Keep rain, hose water and spray mist off the flight electronics of a crop-spraying drone. Datum: centre of the upper body plate's top face, y towards the tail, z up, mm.

- Four posts with M4 threads at (±84, ±212), tops at z = 30.
- Leads reach z = 55 in the middle, and 45 within |x| < 62, |y| < 120.
- Arms leave on the diagonals, 60 wide (59 where the skirt meets them) and 50 high, axis at z = −28.
- Along each side, foam 4 thick lies on the plate: x = 126 to 152 for |y| < 110, then slanting out to (216, 170). At nose and tail, foam on a lower plate at z = −53 to −49 seals against an upright wall.
- Batteries stand beyond x = ±162 for |y| < 113.
- A camera on the nose at z = −22: two M3 screws 40 apart, a lead between. An antenna with an M12 stud at (0, 235).
- Full sun, crop chemicals; 150 a year, with cheap tooling.

ASA keeps its colour and toughness in sun, and vacuum forming needs only one cheap mould, which fits 150 a year. The wall is to be 2 mm thick. Forming stretches 0.21 m² of plan into about 0.36 m² of skin, so the sheet starts at 4 mm and ends at 2.3 mm on average. Forming also sets the shape's rules: 4° of draft on the walls, and 14 mm radii round the roof's edge.

The roof lies on the posts, so its outside is at z = 32. Only the middle needs more height, so a crown rises 28 mm there; its inside is at z = 58, 3 mm over the highest lead. Beyond x = ±114 the roof falls away at 10°, which sheds water.

At nose and tail the skirt runs down to z = −62, past the lower foam. From arm to arm along each side it is routed away at z = 2.8, which squeezes the 4 mm foam by 1.2 mm. The cut runs 33 mm from each arm's axis, 3.5 mm clear of the arm. Where the edge crosses an arm, the brief's side foam ends: about 75 mm of edge would stand open, 2.8 mm above the plate and 6 mm above the arm, and hose water would reach the electronics. So two things in closed-cell foam are asked of the foams' designer at each arm. The side foam runs on over the plate, 4 mm thick and 18 mm wide, for about 45 mm to the plate's edge. From there an L-shaped collar, cut from 20 mm sheet and glued to the arm, lies 7 mm thick on the arm's top and 5 mm thick down its side, and stands on the lower foam. The canopy's edge squeezes them by 1 to 1.5 mm; only with them does it keep hose water out. A cut 1.5 mm clear of the arm would leave the collar's side 2.7 mm thick, and a skirt 1 mm out of place would crush it or barely touch it. The holes for posts, camera and antenna are drilled in a jig after forming.

CAD program (CadQuery, mm):

```python
"""Canopy. Here z counts from the ground under the skids; the brief's datum lies at z = DECK_Z = 704."""

import math
import cadquery as cq

BOTH = (-1, 1)
CLEAR = {3: 3.4, 4: 4.5, 5: 5.5, 6: 6.6}  # ISO 273 clearance holes


def sin(degrees):
    return math.sin(math.radians(degrees))


def cos(degrees):
    return math.cos(math.radians(degrees))


def tan(degrees):
    return math.tan(math.radians(degrees))


def corners(x, y):
    return [(i * x, j * y) for i in BOTH for j in BOTH]


ARM_Z = 676  # height of every arm's axis
BAY = 50  # between the plates
PLATE_T = 3
DECK_Z = ARM_Z + BAY / 2 + PLATE_T
BODY_Y = 283
CANOPY_POST_AT, CANOPY_POST_H = corners(84, 212), 30
CANOPY_PLAN = [(135, 292, 60), (216, 240, 34), (216, 170, 34), (152, 112, 30)]  # a quarter: x, y, corner radius
CANOPY_T, CANOPY_DRAFT, CANOPY_R = 2, 4, 14
ROOF_X, ROOF_SLOPE, ROOF_R = 114, 10, 160  # the roof falls away to each side
SKIRT_Z, CANOPY_Z = 642, DECK_Z + CANOPY_POST_H + CANOPY_T
CROWN = (176, 320, 60)  # width, length, corner
CROWN_H, CROWN_SLOPE, CROWN_R = 28, 42, 14
SEAL_T = 4
SEAL_SQUEEZE = 1.2
SIDE_CUT_Z, SIDE_CUT_OFF = DECK_Z + SEAL_T - SEAL_SQUEEZE, 33  # the skirt is cut away from arm to arm, with room for a foam collar on each arm
CAMERA_Z = 682
CAMERA_SCREW_X, CAMERA_LEAD_D = 20, 10
GNSS_AT = (0, 235)
MAST_THREAD = (12, 1)
NOSE = cq.Plane(
    origin=(0, -CANOPY_PLAN[0][1] + (CAMERA_Z - SKIRT_Z) * tan(CANOPY_DRAFT), CAMERA_Z),
    xDir=(1, 0, 0),
    normal=(0, -cos(CANOPY_DRAFT), sin(CANOPY_DRAFT)),
)
ROOF = cq.Plane(origin=(0, 0, CANOPY_Z), xDir=(1, 0, 0), normal=(0, 0, 1))

# plane, points, diameter
CANOPY_HOLES = [
    (ROOF, CANOPY_POST_AT, CLEAR[4]),
    (NOSE, [(-CAMERA_SCREW_X, 0), (CAMERA_SCREW_X, 0)], CLEAR[3]),
    (NOSE, [(0, 0)], CAMERA_LEAD_D),
    (ROOF, [GNSS_AT], MAST_THREAD[0] + 0.5),
]


def outline(points, workplane):
    """A pending wire through corners (x, y) or (x, y, radius)."""
    clockwise = sum(p[0] * q[1] - p[1] * q[0] for p, q in zip(points, [*points[1:], points[0]])) < 0
    place = workplane.plane.toWorldCoords
    wire = cq.Wire.makePolygon([place(p[:2]) for p in points[::-1 if clockwise else 1]], close=True)
    face = cq.Face.makeFromWires(wire)
    for x, y, r in (p for p in points if len(p) > 2 and p[2]):
        at = place((x, y))
        corner = min(face.Vertices(), key=lambda v: (v.Center() - at).Length)
        face = face.fillet2D(r, [corner])
    return workplane.newObject([face.outerWire()]).toPending()


def rounded(w, h, r):
    return cq.Sketch().rect(w, h).vertices().fillet(r).reset()


def mirrored(half):
    """The corners of an outline that is alike on both sides of x = 0."""
    return [*half, *((-p[0], *p[1:]) for p in half[::-1] if p[0])]


def fourfold(quarter):
    """The corners of an outline that is alike in all four quarters."""
    return mirrored([*quarter, *((p[0], -p[1], *p[2:]) for p in quarter[::-1])])


def canopy_form(wall=0, below=0):
    """The canopy's solid form, or the room inside its wall, which may run on below the skirt."""
    form = outline(fourfold(CANOPY_PLAN), cq.Workplane(origin=(0, 0, SKIRT_Z - below)))
    if grow := below * tan(CANOPY_DRAFT) - wall / cos(CANOPY_DRAFT):
        form = form.offset2D(grow)
    form = form.extrude(CANOPY_Z + 2 - SKIRT_Z + below, taper=CANOPY_DRAFT)

    ridge, top, far = ROOF_X - wall * tan(ROOF_SLOPE / 2), CANOPY_Z - wall, 2 * ROOF_X
    roof = mirrored([(ridge, top, ROOF_R - wall), (ridge + far, top - far * tan(ROOF_SLOPE)), (ridge + far, top + far)])
    form = form.cut(outline(roof, cq.Workplane("XZ")).extrude(2 * BODY_Y, both=True))
    walls = form.faces().filter(lambda face: abs(face.normalAt().z) < 0.5)
    form = walls.edges().filter(lambda edge: edge.BoundingBox().zmin > DECK_Z).fillet(CANOPY_R - wall)

    less = wall * tan(45 - CROWN_SLOPE / 2)
    foot, head = (
        rounded(CROWN[0] - 2 * e, CROWN[1] - 2 * e, CROWN[2] - e)
        for e in (less, less + CROWN_H * tan(CROWN_SLOPE))
    )
    crown = (
        cq.Workplane(origin=(0, 0, CANOPY_Z - wall))
        .placeSketch(foot, head.moved(cq.Location(cq.Vector(0, 0, CROWN_H))))
        .loft(ruled=True)
    )
    form = form.union(crown)
    shoulder = form.faces("|Z").faces(">Z[-2]").val()
    form = form.newObject(shoulder.innerWires()[0].Edges()).fillet(CROWN_R + wall)
    return form.faces(">Z").edges().fillet(CROWN_R - wall)


SIDE_CUT = [(100, 100 + SIDE_CUT_OFF * math.sqrt(2)), (260, 260 + SIDE_CUT_OFF * math.sqrt(2))]


def make_canopy():
    canopy = canopy_form().cut(canopy_form(CANOPY_T, 10))
    side_cut = outline(fourfold(SIDE_CUT), cq.Workplane(origin=(0, 0, SIDE_CUT_Z)))
    canopy = canopy.cut(side_cut.extrude(-(CANOPY_Z - SKIRT_Z)))
    for plane, points, d in CANOPY_HOLES:
        canopy = canopy.cut(cq.Workplane(plane).pushPoints(points).circle(d / 2).extrude(-4))
    return canopy


result = make_canopy()
```
